This is the visible shoe of a standing robot: a white cover over the foot's plates and sensors. Ten a year, used indoors.

Datum: the floor point under the ankle; x forward, z up. All foot plates are centred at x = 45.
- Rubber pad: 221 × 125, up to z = 3. Tread plate: 213 × 117, z = 3 to 5.5. Both are weighed by load cells, so the cover must not touch them.
- Sole plate, above the cells: 213 × 117, z = 17.5 to 22.5. The cover is fixed to it from below with 2.9 mm tapping screws at x = −17 and 107, y = ±46.
- Ankle post: 72 × 36 with 14 mm corners, centred on the datum, rising from the sole plate through the cover. A 3 mm cable runs down behind it.
- The shin's cover swings down to z = 85.

The cover must hang on the sole plate alone, or the load cells would read wrong. Its rim therefore stops at z = 4.5, 1.5 mm above the pad, and its wall stands nearly 2 mm clear of the tread plate all round.

It is a shell of 2.5 mm, 222 × 126 at its foot and 51.5 high, with its top at z = 56, so it just covers the pad's edge and stays 29 below the shin's cover. The sides lean in by 3° and the top edge is rounded to 11 mm.

The top has an opening 0.4 larger than the post on every side, with a notch at the back for the cable. Four bosses, 9 mm across, run from the roof down to the sole plate and take the screws in 2.3 mm holes.

Printing in PA12 makes shell and bosses in one piece without a mould; white paint finishes it.

The model, in build123d:

```python
"""Foot cover."""

from collections import namedtuple
from build123d import *

PRINT_GAP = 0.4  # round what passes through a printed cover
PITCH = {2: 0.4, 2.5: 0.45, 3: 0.5, 4: 0.7, 5: 0.8, 6: 1.0, 8: 1.25}
TAPPING_PILOT = 2.3
WALL = 2.5
FOOT_LONG, FOOT_WIDE, FOOT_HIGH, FOOT_X = 222, 126, 56, 45
FOOT_CORNER, FOOT_EDGE, FOOT_TAPER = 18, 11, 3
PAD_T = 3
TREAD_T, LOAD_CELL, SOLE_T, COVER_LIFT = 2.5, (18, 12), 5, 1.5  # the tread touches nothing but its four load cells
ANKLE_POST = (72, 36, 14)
SOLE_COVER_SCREWS = [(FOOT_X + x, y) for x in (-62, 62) for y in (-46, 46)]
SOLE_Z = PAD_T + TREAD_T + LOAD_CELL[1]
UP = (0, 0, 1)
Drilling = namedtuple("Drilling", "kind at along d depth through sink", defaults=(False, 0))


def drillings(kind, points, along, d, depth, **more):
    return [Drilling(kind, p, along, d, depth, **more) for p in points]


def core_of(hole):
    """Diameter and depth of the drill that goes ahead of a tap or a reamer."""
    if hole.kind == "tap":
        return round(hole.d - PITCH[hole.d], 2), hole.depth + 2.5 * PITCH[hole.d]
    if hole.kind == "ream":
        return round(hole.d - 0.2, 1), hole.depth + 1
    return hole.d, hole.depth


def drill(holes):
    """Cuts the holes out of the piece being built, with the drill's point in the blind ones."""
    cutters = []
    for hole in holes:
        r, (core, deep) = hole.d / 2, core_of(hole)
        mouth = [(hole.sink / 2, 0), (r, hole.sink / 2 - r)] if hole.sink else [(r, 0)]
        if hole.kind == "spot":
            foot = [(0, r)]
        elif hole.through or hole.kind == "flat":
            foot = [(r, hole.depth + hole.through), (0, hole.depth + hole.through)]
        else:
            foot = [*([(r, hole.depth), (core / 2, hole.depth)] if core < hole.d else []), (core / 2, deep), (0, deep + 0.3 * core)]
        cutters.append(facing(hole.at, hole.along) * Solid.revolve(half_section([(0, -0.5), (mouth[0][0], -0.5), *mouth, *foot]), 360, Axis.Z))
    add(cutters, mode=Mode.SUBTRACT)


def facing(at, along):
    return Plane(origin=at, z_dir=along).location


def half_section(points):
    """A face through (radius, z) points, to revolve about Z."""
    return Face(Wire.make_polygon([(r, 0, z) for r, z in points]))


def foot_body(wall):
    with BuildPart() as body:
        with BuildSketch(Plane.XY.offset(PAD_T)):
            with Locations((FOOT_X, 0)):
                RectangleRounded(FOOT_LONG - 2 * wall, FOOT_WIDE - 2 * wall, FOOT_CORNER - wall)
        extrude(amount=FOOT_HIGH - PAD_T - wall, taper=FOOT_TAPER)
        fillet(body.edges().group_by(Axis.Z)[-1], FOOT_EDGE - wall)
    return body.part


seat = SOLE_Z + SOLE_T
with BuildPart() as cover:
    add(foot_body(0))
    add(foot_body(WALL), mode=Mode.SUBTRACT)
    split(bisect_by=Plane.XY.offset(PAD_T + COVER_LIFT), keep=Keep.TOP)
    with BuildSketch(Plane.XY.offset(seat)):
        with Locations(SOLE_COVER_SCREWS):
            Circle(4.5)
    extrude(amount=FOOT_HIGH - seat - WALL / 2)
    with BuildSketch(Plane.XY.offset(FOOT_HIGH)):
        RectangleRounded(ANKLE_POST[0] + 2 * PRINT_GAP, ANKLE_POST[1] + 2 * PRINT_GAP, ANKLE_POST[2] + PRINT_GAP)
        with Locations((-ANKLE_POST[0] / 2 - 2, 0)):
            RectangleRounded(10, 12, 3)  # notch for the load cells' cable
    extrude(amount=-2 * WALL, mode=Mode.SUBTRACT)
    drill(drillings("flat", [(x, y, seat) for x, y in SOLE_COVER_SCREWS], UP, TAPPING_PILOT, 11))

result = cover.part
```
